- Seals the power receptacle of a servo motor against its flat, painted aluminium side wall.
- Datum: centre of the wall hole.
- Wall hole: 32 mm diameter.
- Receptacle: flange 41.3 mm square with 3 mm corners; the shell behind it is 31.5 mm across.
- Four M3 screws at (±15.9, ±15.9), in blind threads.
- Hose water and oil mist outside, IP65; the wall may reach 95 °C.
- The joint is opened only for repairs.
- 200 a year.

A flat joint with light screws needs a soft, thin seal. NBR sheet 1 mm thick resists oil and closes at little force; it is pressed to about 0.85 mm. At 95 °C it is near its limit, so it should be renewed whenever the receptacle comes off.

The outline is 42.5 mm square, 0.6 mm beyond the flange all round. The 32 mm hole follows the wall's, which leaves a band at least 5 mm wide along the sides. Between the hole and each 3.4 mm screw hole 4.7 mm remain, so the ring around the shell is unbroken. The screw threads are blind, and water that follows a screw gets no further.

The shape is flat and the number small, so it is cut from sheet by laser, without a die.

The part in CadQuery (millimetres):

```python
"""Power gasket."""

import cadquery as cq

CLEARANCE = {3: 3.4, 4: 4.5, 5: 5.5, 6: 6.6, 10: 11.0}
POWER = (12.0, 41.3, 31.75, 32.0, 34.9, 19.0)  # MIL-DTL-5015 shell 22
GASKET_T = 1.0
GASKET_RIM = 0.6
PLUG_R = 3.0


def plug_screws(plug):
    return [(sy * plug[2] / 2, sz * plug[2] / 2) for sy, sz in ((1, 1), (-1, 1), (-1, -1), (1, -1))]


plug = POWER

sheet = (
    cq.Workplane("XY")
    .rect(plug[1] + 2 * GASKET_RIM, plug[1] + 2 * GASKET_RIM)
    .extrude(GASKET_T)
    .edges("|Z")
    .fillet(PLUG_R)
)
cutouts = (
    cq.Workplane("XY")
    .circle(plug[3] / 2)
    .extrude(GASKET_T)
    .union(
        cq.Workplane("XY")
        .pushPoints(plug_screws(plug))
        .circle(CLEARANCE[3] / 2)
        .extrude(GASKET_T)
    )
)

result = sheet.cut(cutouts)
```
